We need the body that carries a robot arm's turret on four legs and houses the turret's worm drive; 20 a year, outdoors. From the turret's axis and the underside of its bearing (95 outside, eight M4 on 83): the worm runs crosswise 43.5 aft and 25.5 down, in a block 33 deep and 36 high whose rear face, 60 aft, takes four M4 at ±18 across and ±14 in height, and its 32 mm motor leaves to the right into a box held by M4 screws at 13 ahead, 23 down, and at 21.5 and 65.5 aft, 25.5 down, on a face 72 out. The legs bolt on at 58 each side, 72 ahead and 84 aft, with M5 screws 9 and 31 down, and an 8 mm stop pin stands 55 aft. A pan closes the underside, 45 down, with four M3 screws at 54 each side, 55 ahead and 66 aft. The lead of the turret's encoder, 2.5 thick, leaves through a grommet in a 4.5 mm hole in the right face, 35 ahead and 23 down. The arm tips the bearing with 130 Nm, and the pin meets 70 Nm.

The bearing needs a flat, stiff seat, and the worm must keep its distance from the turret's axis. One milled piece of 6061 gives both, as seat and rear wall are cut from the same block.

The bearing sits 7 mm deep in a 95 mm bore, over a 7 mm floor that takes the M4 threads. At 130 Nm the most loaded of the eight screws pulls 4 × 130,000 / (8 × 83) = 780 N, which that thread length carries.

The underside is hollowed to 6 mm side walls and a 5 mm rear wall, against which the worm block is screwed. Away from the bearing and drive the roof is thinned to 3 mm. The right side is open where the motor passes out. Corners 11 to 12 mm thick remain for the leg screws.

The stop pin is pressed 11 mm deep into the thick roof, because 70 Nm at 55 mm radius is 1.3 kN. The whole is anodised black.

The part in build123d (millimetres):

```python
"""Pedestal, in the robot's frame: X to the left, Y aft, Z up from the ground.
The turret's axis is at x = 0, y = -50, and the underside of its bearing at z = 253."""

import math
from functools import partial
from build123d import *

TNC = 11.1  # 7/16-28 UNEF, IEC 61169-17
WORM_OFFSET = 43.5
BLOCK_W = 36
BLOCK_H = 33
BLOCK_FEET = [(y, z) for y in (-14, 14) for z in (-18, 18)]
TURRET_Y, PEDESTAL_X, PEDESTAL_Z, CEILING = -50, 72, (208, 260), 246
LEG_MID = -44
LEG_TOP = (70, 96)
LEG_X = 58
LEG_SCREWS = [(78, 222), (78, 244)]
SLEW_Z = 253
SLEW_OUTER_PCD = 83
TURRET_WORM_Z = CEILING - 0.5 - BLOCK_W / 2
PAN_SCREWS = [(x, y) for x in (-54, 54) for y in (-105, 16)]
COLLARS = [(-85, 230), (TURRET_Y + WORM_OFFSET, TURRET_WORM_Z)]
COLLAR_PCD = 44
BOX_SCREWS = [(COLLARS[0][0] + COLLAR_PCD / 2, COLLARS[0][1])] + [(COLLARS[1][0] + s * COLLAR_PCD / 2, TURRET_WORM_Z) for s in (-1, 1)]
STOP_R = 55
STOP_D = 8
STOP_Z = 249
PITCH = {2: 0.4, 3: 0.5, 4: 0.7, 5: 0.8, 6: 1.0, 8: 0.5, TNC: 25.4 / 28, 12: 1.5, 16: 1.0, 20: 1.5}
CLEAR = {2: 2.4, 3: 3.4, 4: 4.5, 5: 5.5, 6: 6.6}
GROMMET = {2.5: 4.5, 5: 8, 6: 9, 7: 10}  # hole by the cable's diameter
LEAD_IN = 0.5
SLIP = 0.03
PRESS = 0.02


def polar(r, angle, centre=(0, 0)):
    return centre[0] + r * math.cos(math.radians(angle)), centre[1] + r * math.sin(math.radians(angle))


def bolt_circle(d, count, start=0, centre=(0, 0)):
    return [polar(d / 2, start + 360 * k / count, centre) for k in range(count)]


def both_sides(points):
    """A half outline and its mirror image in the second axis."""
    return points + [(-u, v) for u, v in reversed(points) if u]


def disc(d, *centres):
    with BuildSketch() as sketch:
        with Locations(*(centres or [(0, 0)])):
            Circle(d / 2)
    return sketch.sketch


def outline(points):
    turn = sum(a[0] * b[1] - a[1] * b[0] for a, b in zip(points, points[1:] + points[:1]))
    with BuildSketch() as sketch:
        Polygon(*(points if turn > 0 else points[::-1]), align=None)
    return sketch.sketch


def slab(u0, u1, v0, v1, r=0, bevel=0):
    with BuildSketch() as sketch:
        with Locations(((u0 + u1) / 2, (v0 + v1) / 2)):
            Rectangle(abs(u1 - u0), abs(v1 - v0))
        if r:
            fillet(sketch.vertices(), r)
        if bevel:
            chamfer(sketch.vertices(), bevel)
    return sketch.sketch


def rounded(sketch, outer=0, inner=0):
    """The sketch with a radius on its outside corners, its inside corners, or both."""
    def corners(face, outside):
        for vertex in face.vertices():
            p = Vector(vertex)
            ways = [e.tangent_at(t) * (1 - 2 * t) for e in face.edges() for t in (0, 1) if (e.position_at(t) - p).length < 1e-4]
            middle = ways[0] + ways[1]
            if middle.length > 0.05 and face.is_inside(p + middle.normalized() * 0.05) == outside:
                yield vertex

    faces = []
    for face in sketch.faces():
        for r, outside in ((inner, False), (outer, True)):
            if r and (found := list(corners(face, outside))):
                face = face.fillet_2d(r, found)
        faces.append(face)
    return Sketch(faces)


AXES = {"X": Vector(1, 0, 0), "Y": Vector(0, 1, 0), "Z": Vector(0, 0, 1)}


def spot(point, at, axis):
    u, v = point
    return Vector({"X": (at, u, v), "Y": (u, at, v), "Z": (u, v, at)}[axis])


def facing(point, at, way=1, axis="Z"):
    """A place on a face across the axis, with its Z along (way = 1) or against (way = -1) that axis."""
    return Plane(spot(point, at, axis), x_dir=AXES["Y" if axis == "X" else "X"], z_dir=AXES[axis] * way).location


def pad(sketch, start, end, axis="Z", mode=Mode.ADD):
    place = facing((0, 0), start, -1 if axis == "Y" else 1, axis)
    extrude((place * sketch).faces(), end - start, dir=AXES[axis], mode=mode)


pocket = partial(pad, mode=Mode.SUBTRACT)


def spun(profile):
    """A solid of revolution about Z from corners (diameter, z) or (diameter, z, chamfer)."""
    corners = [Vector(p[0] / 2, 0, p[1]) for p in profile]
    points = []
    for k, (corner, given) in enumerate(zip(corners, profile)):
        neighbours = corners[k - 1], corners[(k + 1) % len(corners)]
        points += [corner + (n - corner).normalized() * given[2] for n in neighbours] if len(given) > 2 else [corner]
    return Solid.revolve(Face(Wire.make_polygon(points)), 360, Axis.Z)


def sink(profile, points, face, depth, axis, frame=Location()):
    """Cuts a hole of that profile at each point, from the face toward the sign of depth."""
    tool = spun(profile)
    add([frame * facing(p, face, math.copysign(1, depth), axis) * tool for p in points], mode=Mode.SUBTRACT)


def holes(points, d, face, depth, axis="Z", **where):
    sink([(0, 0), (d, 0), (d, abs(depth)), (0, abs(depth))], points, face, depth, axis, **where)


def tapped(points, m, face, depth, axis="Z", **where):
    """Blind threads, with the tap drill two pitches deeper. Threads that go through are plain holes."""
    length, core = abs(depth), m - PITCH[m]
    end = length + 2 * PITCH[m]
    sink([(0, 0), (m, 0), (m, length), (core, length), (core, end), (0, end + 0.18 * core)], points, face, depth, axis, **where)


def seat(points, d, face, depth, axis="Z"):
    """Bores that fit, with a lead-in."""
    sink([(0, 0), (d + 2 * LEAD_IN, 0), (d, LEAD_IN), (d, abs(depth)), (0, abs(depth))], points, face, depth, axis)


PEDESTAL_REAR = TURRET_Y + WORM_OFFSET + BLOCK_H / 2


def pedestal_outline():
    front, rear = LEG_MID - LEG_TOP[0], LEG_MID + LEG_TOP[0]
    return rounded(outline(both_sides([(LEG_X, front - 16), (LEG_X, front + 5), (PEDESTAL_X, front + 5), (PEDESTAL_X, rear - 5), (LEG_X, rear - 5),
                                       (LEG_X, rear + 16), (46, rear + 16), (46, PEDESTAL_REAR + 5)])), inner=4.5)


low, top = PEDESTAL_Z
front, axis = LEG_MID - LEG_TOP[0] - 16, [(0, TURRET_Y)]
room = both_sides([(47, front + 5), (47, -100), (66, -100), (66, PEDESTAL_REAR)])
with BuildPart() as pedestal:
    pad(pedestal_outline(), low, top)
    pocket(rounded(outline(room), outer=8.5), low, CEILING)
    pocket(rounded(outline(room) - disc(104, *axis) - slab(-36, 36, TURRET_Y, PEDESTAL_REAR) - slab(-66, 66, TURRET_Y - 18, TURRET_Y + 18), outer=6.5), low, top - 3)
    pocket(slab(-PEDESTAL_X, -50, PEDESTAL_REAR - BLOCK_H, PEDESTAL_REAR), low, CEILING)
    pocket(slab(-42, 42, low + 12, top - 14, r=4.5), front, front + 2, "Y")
    seat(axis, 95 + SLIP, top, SLEW_Z - top)
    holes(axis, 72, top, CEILING - top)
    holes(bolt_circle(SLEW_OUTER_PCD, 8, 22.5, axis[0]), 4, SLEW_Z, CEILING - SLEW_Z)
    holes([(x, TURRET_WORM_Z + z) for z, x in BLOCK_FEET], CLEAR[4], PEDESTAL_REAR, 5, "Y")
    for s in (-1, 1):
        holes([(LEG_MID + t * y, z) for t in (-1, 1) for y, z in LEG_SCREWS], 5, s * LEG_X, -s * 20, "X")
    holes(BOX_SCREWS[:2], 4, -PEDESTAL_X, 8, "X")
    tapped(BOX_SCREWS[2:], 4, -PEDESTAL_X, 8, "X")
    holes(COLLARS[:1], GROMMET[2.5], -PEDESTAL_X, 12, "X")
    tapped(PAN_SCREWS, 3, low, 7.5)
    seat([(0, TURRET_Y + STOP_R)], STOP_D - PRESS, top, STOP_Z - 0.7 - top)

result = pedestal.part
```
